- Covers the rear of a stepper motor that stands out of the back of a machine's beam, and keeps fingers and dust out of the opening round it.
- Datum: the joint between the beam's end and the column to its right, at the beam's mid-height. Their rear faces are flush.
- The beam is 100 mm high with a 4 mm rear wall. The opening is 78 mm high and runs from the joint to 88 mm left of it.
- The column is 30 mm wide, with an 8 mm wall.
- The motor is 56.4 mm square, centred 51 mm left of the joint, and stands 24 mm out. It shifts 6 mm left or 2 mm right when the belt is set.
- No load beyond a knock. It comes off to set the belt.
- 200 a year.

With 200 a year and no load, folded 1.5 mm steel is enough, and it needs no tool of its own. The hood is a shallow box, 96 mm wide, 92 mm high and 30 mm deep. Inside, that leaves 4.5 mm behind the motor, and the walls land outside the opening but within the beam's height.

Lips are folded outward on the left and right only, because above and below there is no beam left to screw to. One lip lies on the beam's wall and the other on the column, each with two M4 screws. The 4.8 mm holes allow for the spread of four bends and for the joint between two parts. The top and bottom walls stop 0.5 mm short, so the hood rests on its lips and does not rock. The lips are bent first, then the walls. Tumbling breaks the cut edges before powder coating.

CAD program (CadQuery, mm):

```python
"""X motor hood. The origin lies on the rear faces of beam and column, at the beam's mid-height and 46 left of their joint; x points right, toward the column, and z to the rear."""

import cadquery as cq

SHEET = 1.5
HOOD_SIZE = (96, 92, 30)
HOOD_HOLES = [(-56, -25), (-56, 25), (56, -25), (56, 25)]
LIP = 15
GAP = 0.5

w, h, d = HOOD_SIZE
bend = 2 * SHEET  # outside radius; the inside radius is SHEET
flat_x, flat_y = w / 2 - bend, h / 2 - bend
lip_end = w / 2 - SHEET + LIP

# Floor, side walls and the lips that fold outward from them
sides = (
    cq.Workplane("XZ")
    .moveTo(0, d)
    .lineTo(flat_x, d)
    .tangentArcPoint((bend, -bend))
    .lineTo(w / 2, bend)
    .tangentArcPoint((SHEET, -SHEET))
    .lineTo(lip_end, SHEET)
    .lineTo(lip_end, 0)
    .lineTo(w / 2 + SHEET, 0)
    .tangentArcPoint((-bend, bend))
    .lineTo(w / 2 - SHEET, d - bend)
    .tangentArcPoint((-SHEET, SHEET))
    .lineTo(0, d - SHEET)
    .close()
    .extrude(flat_y, both=True)
    .mirror("YZ", union=True)
)

# Floor with the upper and lower walls
ends = (
    cq.Workplane("YZ")
    .moveTo(0, d)
    .lineTo(flat_y, d)
    .tangentArcPoint((bend, -bend))
    .lineTo(h / 2, GAP)
    .lineTo(h / 2 - SHEET, GAP)
    .lineTo(h / 2 - SHEET, d - bend)
    .tangentArcPoint((-SHEET, SHEET))
    .lineTo(0, d - SHEET)
    .close()
    .extrude(flat_x, both=True)
    .mirror("XZ", union=True)
)

# The walls run on past their bends, to close the corners
side_walls = (
    cq.Workplane("XY", origin=(0, 0, bend))
    .rarray(w - SHEET, 1, 2, 1)
    .rect(SHEET, h)
    .extrude(d - 2 * bend)
)
end_walls = (
    cq.Workplane("XY", origin=(0, 0, GAP))
    .rarray(1, h - SHEET, 1, 2)
    .rect(2 * (flat_x + SHEET - GAP), SHEET)
    .extrude(d - bend - GAP)
)

holes = cq.Workplane("XY").pushPoints(HOOD_HOLES).circle(4.8 / 2).extrude(SHEET)

result = sides.union(ends).union(side_walls).union(end_walls).cut(holes)
```
